Under a drone's battery bay lies the main circuit board, reached through a window in a flat 2 mm plate. Design the cover that keeps rain and rinse water out of that window. Taking the window's centre as datum, the opening is 120 mm along x and 110 mm along y, with 14 mm corner radii. The plate has M3 threads at (±66.5, 0), (0, ±61.5) and (±60.5, ±55.5). On each stands a washer 6 mm across and 1 mm high, level with a foam seal that is 1.5 mm thick when free. The battery tray's underside is 5 mm above the plate, and its 8 mm round spacers stand at (54, ±74). A battery strap 25 mm wide and 1.2 mm thick runs along y against the tray's underside, centred on x = 24. The cover carries no load but the seal's push, and it comes off only for service. One per aircraft, 500 a year.

Height decides this piece. The cover rests on 1 mm washers and an M3 button head adds 1.65 mm, so of the 5 mm under the tray about 2.3 mm is left for sheet and clearance. I take 1.2 mm sheet, which leaves 1.15 mm above the heads. The battery strap passes between the heads, 1.6 mm above the sheet.

The outline is the window plus 13 mm all round, 146 x 136 mm with 27 mm corners. That puts every screw in the middle of the sealing band and stays almost 3 mm clear of the tray's spacers. The screws are at most 61 mm apart, which keeps the thin sheet down on the foam between them. They tighten on the washers, so the foam is always squeezed from 1.5 to 1.0 mm, however hard someone turns the key.

It is a flat piece with eight 3.4 mm holes, so it is laser cut, with no tool to pay for. 5052 aluminium, anodised, stands up to the wet.

The model, in CadQuery:

```python
"""Hatch. Shuts the window over the board against what runs down the battery bay."""

import math
import cadquery as cq

SIDES = (1, -1)
QUARTERS = ((1, 1), (-1, 1), (-1, -1), (1, -1))
CLEAR = {3: 3.4, 4: 4.5, 5: 5.5}
SERVICE_WINDOW, WINDOW_R = (120, 110), 14
HATCH_LAP = 13
HATCH_T = 1.2


def cos(angle):
    return math.cos(math.radians(angle))


HATCH_HOLES = [(side * (SERVICE_WINDOW[0] + HATCH_LAP) / 2, 0) for side in SIDES] + [(0, side * (SERVICE_WINDOW[1] + HATCH_LAP) / 2) for side in SIDES]
HATCH_HOLES += [tuple(way * (size / 2 - WINDOW_R + (WINDOW_R + HATCH_LAP / 2) * cos(45)) for way, size in zip(quarter, SERVICE_WINDOW)) for quarter in QUARTERS]


hatch = (
    cq.Workplane("XY")
    .rect(*[size + 2 * HATCH_LAP for size in SERVICE_WINDOW])
    .extrude(HATCH_T)
    .edges("|Z")
    .fillet(WINDOW_R + HATCH_LAP)
)
holes = cq.Workplane("XY").pushPoints(HATCH_HOLES).circle(CLEAR[3] / 2).extrude(HATCH_T)

result = hatch.cut(holes)
```
